In a plate clamp, a bronze cam drives two spring-loaded jaws through curved tracks. What runs in each track is yours to design.

The track is 5.06 mm wide and 2.0 mm deep, cut right through the cam, which lies on a flat aluminium floor. A fixed 2.5 mm steel dowel hangs into the track from the jaw, whose underside is 2.2 mm above the floor. The dowel ends 0.15 mm above the floor. The spring pushes with up to 46 N, and the track slopes by about 22°, so the contact force reaches 46 / cos 22° = 50 N. The cam swings 20° in about 2 s, each time a plate comes or goes.

Drag matters, because a small servo has to overcome it. PFPE grease is present, at about 55 °C. 800 a year.

A bare dowel would slide along the track. A loose roller moves the sliding to the dowel, at half the roller's radius, and so roughly halves the drag.

The roller is 5.0 mm across, with 0.06 mm of play in the track, so it touches one flank at a time and can turn. The bore is reamed to 2.53 mm for 0.03 mm of play on the dowel. The dowel reaches through 1.95 mm of the bore, so at 50 N the pressure there is 50 / (2.5 × 1.95) = 10.3 N/mm², light for greased steel.

The height of 2.1 mm covers the cam's full thickness and leaves 0.1 mm under the jaw. Floor and jaw keep the roller in place, so it needs no clip or head. A 0.15 mm chamfer breaks the upper rim.

42CrMo4 turned from bar is much harder than the bronze, so wear goes to the greased track, and the wall of 1.2 mm stays round under load.

The part in build123d (millimetres):

```python
"""Follower roller."""

from build123d import *

LEAD_IN = 0.3
FLOOR_Z = 35
ROLLER_D, ROLLER_BORE, ROLLER_H = 5, 2.53, 2.1
UP = (Align.CENTER, Align.CENTER, Align.MIN)


def rounds(points, d, z0, z1, mode=Mode.ADD):
    with Locations(*[(x, y, z0) for x, y in points]):
        Cylinder(d / 2, z1 - z0, align=UP, mode=mode)


def holes(points, d, z0, z1):
    rounds(points, d, min(z0, z1), max(z0, z1), Mode.SUBTRACT)


with BuildPart() as roller:
    rounds([(0, 0)], ROLLER_D, FLOOR_Z, FLOOR_Z + ROLLER_H)
    chamfer(roller.edges().sort_by(Axis.Z)[-1], LEAD_IN / 2)
    holes([(0, 0)], ROLLER_BORE, FLOOR_Z, FLOOR_Z + ROLLER_H)

result = roller.part
```
